This is the cross member of a hand-guided bottle gripper, and it carries a pair of swinging jaws at its ends. Measured from its middle, the shoulders of two pivot pins bear at 495 mm to either side; each pin has a plug 21.94 mm across and 22 mm long, held by a 4 mm cross pin 7 mm in. A 20 mm square arm is welded to the rear at the middle, two 15 mm square legs underneath at 50 mm to either side, and a 6 mm thick lug on top near each end. Four 4 mm air tubes enter from above at the middle, through a grommet for a 17 mm hole. They leave at the front in pairs, 460 mm to either side, through grommets for 14 mm holes. Each end carries 70 N downward. The hall is wet and open bottles stand below. Ten are needed a year.

The beam has to carry two pivots in line and hide the air tubes, so I use a square tube: flat sides to weld to, and a channel inside. 25 x 25 x 2 mm in 304 resists the wet without paint that could flake into bottles.

70 N at 0.5 m is 35 N m. The worst section is the middle, where the 17 mm hole takes most of the top wall and leaves about 640 mm³: 55 MPa, well below the roughly 205 MPa yield.

It is sawn to 990 mm and drilled. The tube's bore is 21 mm square, so a 22 mm round seat cuts into all four walls and leaves at least 1.5 mm of each. I ream the seats 24 mm deep, 2 mm past the plugs, and only after welding, because the welds pull the tube. The front holes end 4 mm short of the seats, so the tubes pass clear of the plugs.

CAD program (build123d, mm):

```python
"""Beam."""

from build123d import *

TUBE_WALL, TUBE_R = 2, 3
BEAM = 25
BEAM_L = 990
TUBE_EXIT_X = 460  # where the air tubes leave the beam
GROMMET_HOLE, FEED_HOLE = 14, 17  # for the two tubes of one end, and for all four, on top at the middle
SPRING_PIN_D = 4
SPRING_PIN_IN = 7
BEAM_SEAT = 22
SEAT_PAST = 2
PLUG_L = 22
X, Y, Z = Vector(1, 0, 0), Vector(0, 1, 0), Vector(0, 0, 1)
SIDES = (-1, 1)


def at(origin, z_dir=Z, x_dir=None):
    """The place whose z axis points along z_dir."""
    return Location(Plane(origin, x_dir=x_dir or (Y if abs(Vector(z_dir).X) > 0.9 else X), z_dir=z_dir))


def tube_section(side):
    with BuildSketch() as section:
        RectangleRounded(side, side, TUBE_R)
        RectangleRounded(side - 2 * TUBE_WALL, side - 2 * TUBE_WALL, TUBE_R - TUBE_WALL, mode=Mode.SUBTRACT)
    return section.sketch


with BuildPart() as beam:
    with BuildSketch(Plane.YZ):
        add(tube_section(BEAM))
    extrude(amount=BEAM_L / 2, both=True)
    with Locations((0, 0, BEAM / 2)):
        Hole(FEED_HOLE / 2, 2 * TUBE_WALL)
    with Locations(*[at((side * TUBE_EXIT_X, BEAM / 2, 0), Y) for side in SIDES]):
        Hole(GROMMET_HOLE / 2, 2 * TUBE_WALL)
    with Locations(*[at((side * BEAM_L / 2, 0, 0), side * X) for side in SIDES]):
        Hole(BEAM_SEAT / 2, PLUG_L + SEAT_PAST)  # H7
    with Locations(*[at((side * (BEAM_L / 2 - SPRING_PIN_IN), 0, 0), Y) for side in SIDES]):
        Hole(SPRING_PIN_D / 2)

result = beam.part
```
